- The left thigh bone of a walking humanoid robot: it hangs from the hip yaw drive and holds the knee drive. 20 a year.
- Datum: hip centre; x outward, y rearward, z up.
- Yaw output: faces down at z = −127 on the z axis; 16 mm spigot, six M5 threads on a 40 mm circle, 4 mm dowel. A fixed ring with a 70 mm bore surrounds it down to z = −132. The knee drive's cables come down through the output's 10 mm bore.
- Knee drive: axis along x at y = 12, z = −420; shoulder at x = 17, body inward; 90 mm case, 70 mm pilot, six M4 on an 80 mm circle, 4 mm dowel. Its cover is 96 mm across.
- That cover is screwed on from inside at x = 6: M3 at (y, z) = (−22, −370) and (2, −363).
- Rear thigh cover: M3 at x = 14, z = −170 and −225, on a face at y = 31.
- The shin's neck sweeps 130° to the rear, from x = 25 outward. A 96 mm cap turns with it, from x = 28.5 outward.
- Loads at the knee: 140 N m peak in bending, 50 N m sideways at each step. The yaw drive twists the bone with up to 140 N m.

The knee drive fills the middle of the limb, so the bone must pass on its outer side. I mill it from 7075-T6 as a channel 22 mm deep, with flanges about 6 mm thick and a 5 mm web with three windows. It narrows from 62 mm at the hip to 40 above the knee.

At the lowest window the flanges are about 38 mm apart. The knee's 140 N m puts 3.7 kN into each, or 28 MPa.

The yaw drive's 140 N m weighs more, as an open channel is weak in twist. Two flanges of 22 × 6 mm and 18 mm of web are left beside that window: (2 × 22 × 6³ + 18 × 5³) / 3 = 3,900 mm⁴, and 140,000 × 6 / 3,900 = 215 MPa in shear. 7075-T6 yields at about 290 in shear, so the bone holds this peak, but with little to spare.

At the top, a square boss 7 mm high reaches up through the fixed ring to the yaw output. It is 47.6 mm wide, so its corners clear the 70 mm bore.

The knee ring is 11 mm thick, but only 7 where the shin sweeps past. Beside the upper front screw 26 mm of thick metal remain, and alone they would see 50,000 / (26 × 11² / 6) = 95 MPa. Two of its screws lie in the thick part and are longer. A 99 mm recess clears the drive's cover by 1.5 mm all round.

The part in CadQuery (millimetres):

```python
"""Left thigh link."""

import math
import cadquery as cq

KNEE = (0, 12, -420)  # from the hip
RING_D, RING, PILOT, CASE_CIRCLE = 90, 7, 70, 80
OUT_CIRCLE, COUNT, SPIGOT, DISC, DOWEL = 40, 6, 16, 8, 4
GAP = 1  # between a ring and the disc that turns on it
HIP_YAW_SEAT = -119
KNEE_SEAT = 17
KNEE_EXTRA = 4  # the thigh's ring, where the shin doesn't sweep it, is so much thicker than others
ANCHORS = [(14, -170), (14, -225)]  # (x, z)
FLANGE = 6  # the link's face
BARREL_SCREWS = [(-34, 50), (-10, 57)]  # (y, z) from the knee
LIMB_BOSS = 7
BOSS_FILLET = 6.1
WEB = 5
PLATE = -28
KNEE_RELIEF = [(0, 0), (-10, 36), (19, 60), (60, 60), (60, -60), (-60, -60), (-60, -22)]  # (y, z) from the knee: where the shin sweeps the thigh's ring
KNEE_LONG_SCREWS = 2  # so many of the ring's screws lie outside the relief

top = HIP_YAW_SEAT - RING - GAP - LIMB_BOSS
outer = KNEE_SEAT + RING + KNEE_EXTRA


def at_knee(x):
    """A workplane across the knee's axis, drawn in (y, z) from it."""
    return cq.Workplane("YZ", origin=(x, KNEE[1], KNEE[2]))


def rounded(body, corners):
    """Fillets the edges along x at (y, z), each with its own radius."""
    for y, z, r in corners:
        body = body.edges("|X").edges(cq.selectors.NearestToPointSelector((FLANGE, y, z))).fillet(r)
    return body


# the channel's side, which ends in the knee drive's ring
link = (
    cq.Workplane("YZ", origin=(FLANGE, 0, 0))
    .polyline([(-31, top), (-31, KNEE[2]), (9, KNEE[2]), (9, -350), (31, -250), (31, top)])
    .close()
    .extrude(outer - FLANGE)
    .union(at_knee(FLANGE).circle(RING_D / 2).extrude(outer - FLANGE))
)
link = rounded(link, [(-31, -406.73, 9), (9, -375.1, 9), (9, -350, 60), (31, -250, 60)])

# the plate and boss under the hip yaw drive's output
plate = cq.Workplane("XY", origin=(PLATE, -31, top - DISC)).box(FLANGE - PLATE, 62, DISC, centered=False)
half = PILOT * 0.34
foot = half + BOSS_FILLET
bend = BOSS_FILLET * (1 - math.sqrt(0.5))
boss = (
    cq.Workplane("YZ")
    .moveTo(-foot, top)
    .threePointArc((-half - bend, top + bend), (-half, top + BOSS_FILLET))
    .lineTo(-half, top + LIMB_BOSS)
    .lineTo(half, top + LIMB_BOSS)
    .lineTo(half, top + BOSS_FILLET)
    .threePointArc((half + bend, top + bend), (foot, top))
    .close()
    .extrude(half, both=True)
)
link = link.union(plate).union(boss)

# room for the knee drive
link = link.cut(at_knee(KNEE_SEAT).circle((RING_D + 9) / 2).extrude(-200))

pocket = (
    cq.Workplane("YZ", origin=(FLANGE, 0, 0))
    .polyline([(-25, -142), (-25, -346), (3.5, -346), (25, -248), (25, -142)])
    .close()
    .extrude(outer - WEB - FLANGE)
)
link = link.cut(rounded(pocket, [(-25, -142, 6.5), (-25, -346, 6.5), (3.5, -346, 6.5), (25, -248, 50), (25, -142, 6.5)]))

for y0, y1, z0, z1 in [(-13, 13, -205, -160), (-13, 11, -270, -225), (-16, 2, -330, -290)]:
    window = (
        cq.Workplane("XY", origin=(FLANGE, y0, z0))
        .box(outer - FLANGE, y1 - y0, z1 - z0, centered=False)
        .edges("|X")
        .fillet(7)
    )
    link = link.cut(window)

relief = at_knee(KNEE_SEAT + RING).polyline(KNEE_RELIEF).close().extrude(KNEE_EXTRA)
link = link.cut(rounded(relief, [(KNEE[1] - 10, KNEE[2] + 36, 8.5)]))

# spigot, dowel and screws of the hip yaw drive's output
link = (
    link.copyWorkplane(cq.Workplane("XY", origin=(0, 0, top - DISC)))
    .circle(SPIGOT / 2)
    .moveTo(OUT_CIRCLE / 2, 0)
    .circle(DOWEL / 2)
    .polarArray(OUT_CIRCLE / 2, 180 / COUNT, 360, COUNT)
    .circle(5.5 / 2)
    .cutBlind(DISC + LIMB_BOSS)
)

# pilot, dowel and screws of the knee drive's case
link = link.copyWorkplane(at_knee(outer)).circle(PILOT / 2).cutBlind(-(RING + KNEE_EXTRA))
link = link.edges(cq.selectors.NearestToPointSelector((KNEE_SEAT, KNEE[1], KNEE[2]))).chamfer(0.3)
link = (
    link.copyWorkplane(at_knee(KNEE_SEAT + RING))
    .pushPoints([(0, CASE_CIRCLE / 2)])
    .circle(DOWEL / 2)
    .cutBlind(-RING)
)
angles = [math.radians((k + 0.5) * 360 / COUNT) for k in range(COUNT)]
spots = [(-CASE_CIRCLE / 2 * math.sin(a), CASE_CIRCLE / 2 * math.cos(a)) for a in angles]
link = (
    link.copyWorkplane(at_knee(outer))
    .pushPoints(spots[:KNEE_LONG_SCREWS])
    .cboreHole(4.5, 7.5, 4, depth=RING + KNEE_EXTRA)
)
link = (
    link.copyWorkplane(at_knee(KNEE_SEAT + RING))
    .pushPoints(spots[KNEE_LONG_SCREWS:])
    .cboreHole(4.5, 7.5, 4, depth=RING)
)

# M3 threads for the cable anchors
link = link.copyWorkplane(cq.Workplane("XZ", origin=(0, 31, 0))).pushPoints(ANCHORS).circle(3 / 2).cutBlind(6)

# blind M3 threads for the barrel, with the tap drill's end beyond them
tapped = (
    cq.Workplane("XY")
    .polyline([(0, 0), (0, 1.5), (7.5, 1.5), (7.5, 1.25), (8.75, 1.25), (9.5, 0)])
    .close()
    .revolve(360, (0, 0, 0), (1, 0, 0))
)
for y, z in BARREL_SCREWS:
    link = link.cut(tapped.translate((FLANGE, KNEE[1] + y, KNEE[2] + z)))

result = link
```
